Air is drawn from a tilting food vessel through its hollow pivot. A line must join the vessel's upper wall to the pivot hub, and it moves with the vessel. The origin is where the vessel's upright axis crosses the pivot axis; X runs along the pivot towards the hub, Y to the rear, Z up.

- Hub: a socket, 16.2 mm across and 8 mm deep, opens to the rear at X 313, Y 50, Z 0.
- Vessel wall: 300 mm inside and 303 mm outside radius. A radial hole of 16.3 mm is at Z 255, 70 degrees round from X towards Y.
- A fixed wall stands at X 333, and the vessel tips past it.
- Air flow 10 m³/h, 0.95 bar below atmosphere, with some brine and foam. Bore at least 10 mm.
- It must be possible to flush the line clean.
- Quantity: 60 a year.

A single bent tube has no joints to trap foam, so I use 16 x 2 mm stainless 304 tube, welded into the hub and the shell. Its 12 mm bore is above the minimum, and 10 m³/h passes at about 25 m/s.

From the socket the tube runs straight back, keeping its outside at X 321, 12 mm from the fixed wall. It then climbs around the vessel in one straight slanting run, about 25 mm off the shell at the nearest point, which leaves space to clean behind it. The first straight is closer: 6 mm off the shell where it leaves the hub, widening to about 22 mm at the bend, so it takes a narrow brush there. A second bend turns it radially into the wall, where its end lies flush with the inside surface and gives meat nothing to catch on.

Two bends are the fewest that join these two ends, whose axes do not meet. Both have a 48 mm radius, three times the tube's diameter, so they can be made with one tool, and straight lengths of at least 40 mm remain at the ends for gripping. The developed length is about 550 mm.

CAD program (CadQuery, mm):

```python
"""Vacuum pipe.

The origin is the centre of the tube's end in the hub's socket, at X 313, Y 42, Z 0 from the
brief's datum; the axes run the same way. PIVOT and PORT_Z are heights above the ground.
"""

from math import cos, radians, sin
import cadquery as cq


def polar(r, angle):
    return r * cos(radians(angle)), r * sin(radians(angle))


PIVOT = 925
R = 300
SHELL_T = 3
R_OUT = R + SHELL_T
PORT_Z, PORT_ANGLE, PIPE, PIPE_BEND = 1180, 70, (16, 2), 48  # vacuum port
PAD_D = 100
PIPE_Z = 10
PIPE_PATH = [(R_OUT + PIPE_Z, PAD_D / 2 - 8, PIVOT), (R_OUT + PIPE_Z, 135, PIVOT), (*polar(420, PORT_ANGLE), PORT_Z), (*polar(R, PORT_ANGLE), PORT_Z)]

path = cq.Wire.makePolygon([cq.Vector(p) - cq.Vector(PIPE_PATH[0]) for p in PIPE_PATH]).fillet(PIPE_BEND)

pipe = (
    cq.Workplane("ZX")
    .circle(PIPE[0] / 2)
    .circle(PIPE[0] / 2 - PIPE[1])
    .sweep(path)
)

result = pipe
```
